Eight leads, in a bundle 18 mm thick with plugs already fitted, enter a robot's upper arm through the open end of its shoulder hub. That opening needs a lid, 400 a year, which keeps out dust and paint and can be taken off for service while the leads stay where they are. About the hub's axis the opening is 118 mm across, the machined face round it reaches to about 158 mm, and four M4 threads lie on a 132 mm circle at 45° to the arm; the leads pass in the middle through a split rubber grommet made for a 30 mm hole in a 2 mm panel.

A closed disc could come off only after every lead was drawn back out of it. The lid is therefore a keyhole: a 30 mm hole in the middle, with a 10 mm slot out to the rim. The leads go through the slot one at a time, and the split grommet then closes round them. The hole still surrounds the grommet for about 320°, so it stays in.

The grommet fixes the sheet at 2 mm. Nothing loads the lid, so it is laser cut from DC01 and painted.

At 144 mm across it overlaps the opening by 13 mm all round and stays inside the machined face. The four 4.5 mm holes have their centres 6 mm from the rim, which leaves 3.75 mm of metal outside them, and none lies near the slot. The open slot is the price of lifting the lid with the leads in place: left bare, it would let in dust and paint through a gap of 10 by 40 mm between the grommet's 37 mm flange and the edge of the opening. A strip of adhesive aluminium tape, 20 by 67 mm, therefore closes it before the robot runs. The tape laps 4 mm onto the flange, follows the slot outward and turns down over the rim onto 5 mm of the machined face; if it ended at the rim, the slot's end would stay open under it, 10 mm wide and 2 mm high. It peels off for service, and a new strip goes on afterwards. Dust and paint would also get in round the leads, since the grommet's bore is 24 mm and the bundle 18 mm, which leaves a ring 3 mm wide. A strip of soft foam, 5 mm thick and 20 mm wide, is therefore wound once round the bundle where it passes the grommet, which squeezes it to 3 mm and into the grooves between the leads; it is unwound before the lid comes off.

The part in build123d (millimetres):

```python
"""Shoulder cover."""

import math
from collections import namedtuple
from types import SimpleNamespace as Sizes
from build123d import *

ARM_L = 625  # shoulder axis to elbow axis
SHOULDER_RANGE = (-95, 70)
ELBOW_RANGE = (-85, 75)
STOCK = 3  # on the machined faces of castings
TAP_ROOM = 2  # pitches of drilled hole under a thread
PITCH = {2: 0.4, 3: 0.5, 4: 0.7, 5: 0.8, 6: 1, 8: 1.25, 10: 1.5, 12: 1.75}
CLEAR = {2: 2.4, 3: 3.4, 4: 4.5, 5: 5.5, 6: 6.6, 8: 9, 10: 11, 12: 13.5}
CORE = {3: 2.5, 4: 3.3, 5: 4.2, 6: 5, 8: 6.8, 10: 8.5, 12: 10.2}
POINT = math.tan(math.radians(20))
Holes = namedtuple("Holes", "plane spots size depth through", defaults=[False])


def polar(radius, angle):
    return radius * math.cos(math.radians(angle)), radius * math.sin(math.radians(angle))


def circle_of(pcd, count, start=0):
    return [polar(pcd / 2, start + 360 * k / count) for k in range(count)]


def corners_of(dx, dy, x=0, y=0):
    return [(x + u * dx / 2, y + v * dy / 2) for u, v in ((1, 1), (-1, 1), (-1, -1), (1, -1))]


def above(plane, z, spots, size, depth, through=False):
    """Holes that start at height z of the plane and run down."""
    return Holes(plane.offset(z), spots, size, depth, through)


def flipped(plane, z=0):
    """The plane at height z, turned over about its x axis."""
    return Plane(plane.offset(z).origin, plane.x_dir, -plane.z_dir)


def places(holes, lift=0):
    return [holes.plane.location * Location((x, y, lift)) for x, y in holes.spots]


def segments(points):
    """Lines (a, b) and arcs (a, middle, b) of a closed outline. A corner (x, y, r) is rounded, or chamfered if r is negative."""
    bends = []
    for k, p in enumerate(points):
        here, r = Vector(*p[:2]), p[2] if len(p) > 2 else 0
        back, on = ((Vector(*q[:2]) - here).normalized() for q in (points[k - 1], points[(k + 1) % len(points)]))
        half = math.radians(back.get_angle(on)) / 2
        run = r / math.tan(half) if r > 0 else -r
        middle = [here + (back + on).normalized() * (r / math.sin(half) - r)] if r > 0 else []
        bends.append([here + back * run, *middle, here + on * run])
    steps = [step for bend, following in zip(bends, bends[1:] + bends[:1]) for step in (bend, [bend[-1], following[0]])]
    return [step for step in steps if (step[0] - step[-1]).length > 1e-5]


def outline(points, plane=Plane.XY):
    return plane * Face(Wire([Edge.make_line(*s) if len(s) == 2 else Edge.make_three_point_arc(*s) for s in segments(points)]))


def rounded_box(dx, dy, radius, x=0, y=0):
    return [(*p, radius) for p in corners_of(dx, dy, x, y)]


def bow(radius, start, end, x=0):
    """An arc about (x, 0) between two angles, as corners of an outline."""
    count = math.ceil(abs(end - start) / 100)
    step = (end - start) / count
    corners = [(*polar(radius / math.cos(math.radians(step / 2)), start + (k + 0.5) * step), radius) for k in range(count)]
    return [(u + x, *rest) for u, *rest in (polar(radius, start), *corners, polar(radius, end))]


def keyhole(hole, slot, x=0):
    """A hole at (x, 0) whose slot opens toward -x, as part of an anticlockwise outline."""
    mouth = 180 - math.degrees(math.asin(slot / hole))
    return bow(hole / 2, mouth, -mouth, x)


def sink(section, *sets):
    """Cuts sets of holes; section gives the half section of a set."""
    tools = [Solid.revolve(outline(section(holes), Plane.XZ), 360, Axis.Z) for holes in sets]
    add([place * tool for holes, tool in zip(sets, tools) for place in places(holes)], mode=Mode.SUBTRACT)


def flat_floor(holes):
    return [(0, 0), (holes.size / 2, 0), (holes.size / 2, -holes.depth), (0, -holes.depth)]


def pilot_floor(holes, core, deeper):
    """A hole that goes on as the smaller one that was drilled for it."""
    floor = holes.depth + deeper
    return flat_floor(holes)[:3] + [(core / 2, -holes.depth), (core / 2, -floor), (0, -floor - core / 2 * POINT)]


def tap(*sets):
    sink(lambda holes: flat_floor(holes) if holes.through else pilot_floor(holes, CORE[holes.size], TAP_ROOM * PITCH[holes.size]), *sets)


def rim_at(plane, angle, radius):
    """The plane, moved out to a rim; x looks outward."""
    return Plane(plane.location * Rot(0, 0, angle) * Pos(radius, 0))


SHOULDER_GEAR = Sizes(od=183, flange=22, pilot=151, pilot_h=14, body=42, carrier=120, out=52, pcd=168, screws=12, screw=8,
                      out_pcd=92, out_screws=9, out_screw=10, bore=41, dowel=8, ratio=101)
ELBOW_GEAR = Sizes(od=133, flange=18, pilot=110, pilot_h=12, body=36, carrier=88, out=46, pcd=122, screws=12, screw=6,
                   out_pcd=64, out_screws=9, out_screw=8, bore=41, dowel=6, ratio=81)
DOWEL_IN, DOWEL_L = 10, 16  # the dowels are m6 in H7 holes, drawn at their nominal size
DOWEL_FLOAT = 1  # to each side, along the radius: in the upper arm a dowel sits in a slot, so that it clocks the carrier and the pilot alone centres it
Grommet = namedtuple("Grommet", "hole bore panel od flange")
HUB_GROMMET = Grommet(30, 24, 2, 37, 2.2)
LEAD_SLOT = 10  # the leads go in sideways; aluminium tape then closes it, from the grommet's flange over the rim
PLUG_D = 10


def output_spots(gear):
    return circle_of(gear.out_pcd, gear.out_screws, 180 / gear.out_screws)


def dowel_spot(gear):
    return [(gear.out_pcd / 2, 0)] if gear.out_pcd > 100 else [(gear.out_pcd / 2 + gear.dowel / 2, 0)]


SHOULDER_R = 99
ARM_SEAT = 100  # height of the reducers' output faces, along the hubs' axes
HUB_SKIRT = 81.5
HUB_FACE = 181
HUB_WEB = 12
SHOULDER_HUB = Sizes(x=0, r=100, neck=82, gear=SHOULDER_GEAR, mouth=118, cover=144, pcd=132, travel=(-SHOULDER_RANGE[1], -SHOULDER_RANGE[0]))
ELBOW_HUB = Sizes(x=ARM_L, r=76, neck=63, gear=ELBOW_GEAR, mouth=84, cover=108, pcd=97, travel=ELBOW_RANGE)
SHOULDER_HUB.washer, ELBOW_HUB.washer = (70, 112, 5), (46, 80, 4)  # steel rings that spread the screws' load on the soft web
SHOULDER_HUB.stop = Sizes(wide=15, thick=25, housing=SHOULDER_R, d=13, length=30, head=16, head_h=4, stem=6, stem_l=8)
ELBOW_HUB.stop = Sizes(wide=12, thick=20, housing=ELBOW_HUB.r, d=10, length=23, head=13, head_h=3, stem=5, stem_l=6)
HATCH = Sizes(turn=180, long=50, deep=17.5, pad=74, proud=1, back=104, cover=21, pitch=62, screw=4, thread=7)
ARM_ZERO = -20  # where the notches of a housing and of the arm's hub meet
SHEET_T = 2
HUBS = (SHOULDER_HUB, ELBOW_HUB)
for hub in HUBS:
    hub.plane = Plane((hub.x, 0, 0))
    hub.holes = above(hub.plane, ARM_SEAT + HUB_WEB, output_spots(hub.gear), CLEAR[hub.gear.out_screw], HUB_WEB, True)
    hub.dowel = flipped(hub.plane, ARM_SEAT).shift_origin((hub.x + dowel_spot(hub.gear)[0][0], 0, ARM_SEAT))
    hub.slot = Sizes(wide=hub.gear.dowel, deep=DOWEL_L - DOWEL_IN + 1, long=hub.gear.dowel / 2 + DOWEL_FLOAT)
    hub.cover_taps = above(hub.plane, HUB_FACE, circle_of(hub.pcd, 4, 45), 4, 14, True)
    hub.rim, hub.rib_r = flipped(hub.plane, HUB_SKIRT), hub.gear.pilot / 2 + 1
    hub.notch = rim_at(hub.rim, -ARM_ZERO - 90, hub.r)
    hub.hatch = rim_at(hub.rim, HATCH.turn, hub.r + HATCH.proud)
    hub.hatch_taps = Holes(Plane(hub.hatch.offset((HUB_SKIRT - HATCH.back) / 2).origin, hub.hatch.y_dir, hub.hatch.x_dir), circle_of(HATCH.pitch, 2), HATCH.screw, HATCH.thread)
    hub.port = above(hub.plane, ARM_SEAT + HUB_WEB + STOCK, [(0, 0)], PLUG_D, HUB_WEB + 2 * STOCK + 1)  # grease inlet


def flat(edge, thick, windows, taps=()):
    return Sizes(edge=edge, thick=thick, windows=windows, taps=taps)


def round_windows(spots, d):
    return [(x, y, d, d, d / 2) for x, y in spots]


def hub_cover(hub):
    mouth = 180 - math.degrees(math.asin(LEAD_SLOT / hub.cover))
    return flat(bow(hub.cover / 2, -mouth, mouth) + keyhole(HUB_GROMMET.hole, LEAD_SLOT), SHEET_T, round_windows(hub.cover_taps.spots, CLEAR[4]))


SHOULDER_COVER, ELBOW_COVER = (hub_cover(hub) for hub in HUBS)
sizes = SHOULDER_COVER

with BuildPart() as plate:
    with BuildSketch():
        add(outline(sizes.edge))
        add([outline(rounded_box(dx, dy, corner, x, y)) for x, y, dx, dy, corner in sizes.windows], mode=Mode.SUBTRACT)
    extrude(amount=sizes.thick)
    if sizes.taps:
        tap(*sizes.taps)

result = plate.part
```
